A rubber flap hangs in front of a small flail mower to hold back stones. This part must hold the flap's top edge evenly against the steel lip behind it.

- Flap: 4 mm thick, 234 mm wide. Its top edge lies 12 mm above the screw line.
- Screws: three M6 on one horizontal line, in the middle and 90 mm to each side. They come through lip and flap from behind, and stand 9 mm out of the flap, for this part and a lock nut 7 mm high.
- Side plates of the mower stand 240 mm apart.
- The flap is struck by stones and is replaced when torn.
- Wet grass and mud.
- 3 a year.

Three nuts alone would dig into the rubber and let it tear from hole to hole. A flat bar across the flap spreads their force.

The lock nut leaves 2 mm of screw, so I cut the bar from 2 mm S235 by laser, with no folds. It is 220 mm long, so it reaches 20 mm past the outer screws and leaves 10 mm to each side plate. The rubber's last 7 mm at each end stays free.

Its height is 22 mm, centred on the screws. The upper edge therefore ends 1 mm below the flap's top, and the rubber bends round the lower edge, 11 mm below the screw line.

The three holes are 6.6 mm, so the strip drops over the screws when a flap is changed. Corners have a 3 mm radius. The edges are tumbled before powder coating, because the rubber works against them.

CAD program (build123d, mm):

```python
"""Flap strip. Y runs along it and Z points up, with the screw line at Z = 97; the face at X = 0 lies on the rubber."""

import math
from build123d import *

HEAD_HALF = 120
FLAP_YS = (-90, 0, 90)
FLAP_Z = 97
STRIP_T = 2
CUT = Mode.SUBTRACT
CORNERS = ((-1, -1), (1, -1), (1, 1), (-1, 1))


def outline(*corners):
    """A sketch through corners (x, y) or (x, y, radius)."""
    points, ends, edges = [Vector(*c[:2]) for c in corners], [], []
    for i, corner in enumerate(corners):
        here, radius = points[i], corner[2] if len(corner) > 2 else 0
        back, on = (points[i - 1] - here).normalized(), (points[(i + 1) % len(points)] - here).normalized()
        half = math.radians(back.get_angle(on)) / 2
        reach = radius / math.tan(half) if radius else 0
        crown = here + (back + on).normalized() * (radius / math.sin(half) - radius) if radius else None
        ends.append((here + back * reach, crown, here + on * reach))
    for i, (start, crown, end) in enumerate(ends):
        if (start - ends[i - 1][2]).length > 1e-5:
            edges.append(Edge.make_line(ends[i - 1][2], start))
        if crown is not None:
            edges.append(Edge.make_three_point_arc(start, crown, end))
    return Face(Wire(edges))


def oblong(width, height, radius=0, at=(0, 0)):
    return outline(*[(at[0] + a * width / 2, at[1] + b * height / 2, radius) for a, b in CORNERS])


def push(sketch, plane, start, end, mode=Mode.ADD):
    """Extrudes a sketch on a plane, from start to end along the plane's axis (+X, +Y or +Z)."""
    way = Vector(*map(abs, plane.z_dir))
    extrude(Pos(way * start) * (plane * sketch), end - start, dir=way, mode=mode)


def rounds(d, starts, way, length, mode=Mode.ADD):
    with Locations([Plane(start, z_dir=way) for start in starts]):
        Cylinder(d / 2, length, align=(Align.CENTER, Align.CENTER, Align.MIN), mode=mode)


def holes(d, starts, way, depth):
    rounds(d, starts, way, depth, CUT)


def plate(sketch, thickness, *drilled, plane=Plane.XZ):
    """A flat piece that starts on the plane; drilled: (diameter, places) for each size of hole."""
    way = Vector(*map(abs, plane.z_dir))
    with BuildPart() as piece:
        push(sketch, plane, 0, thickness)
        for d, places in drilled:
            holes(d, [plane.from_local_coords(p) for p in places], way, thickness)
    return piece.part


result = plate(oblong(2 * HEAD_HALF - 20, 22, 3, (0, FLAP_Z)), STRIP_T, (6.6, [(y, FLAP_Z) for y in FLAP_YS]), plane=Plane.YZ)
```
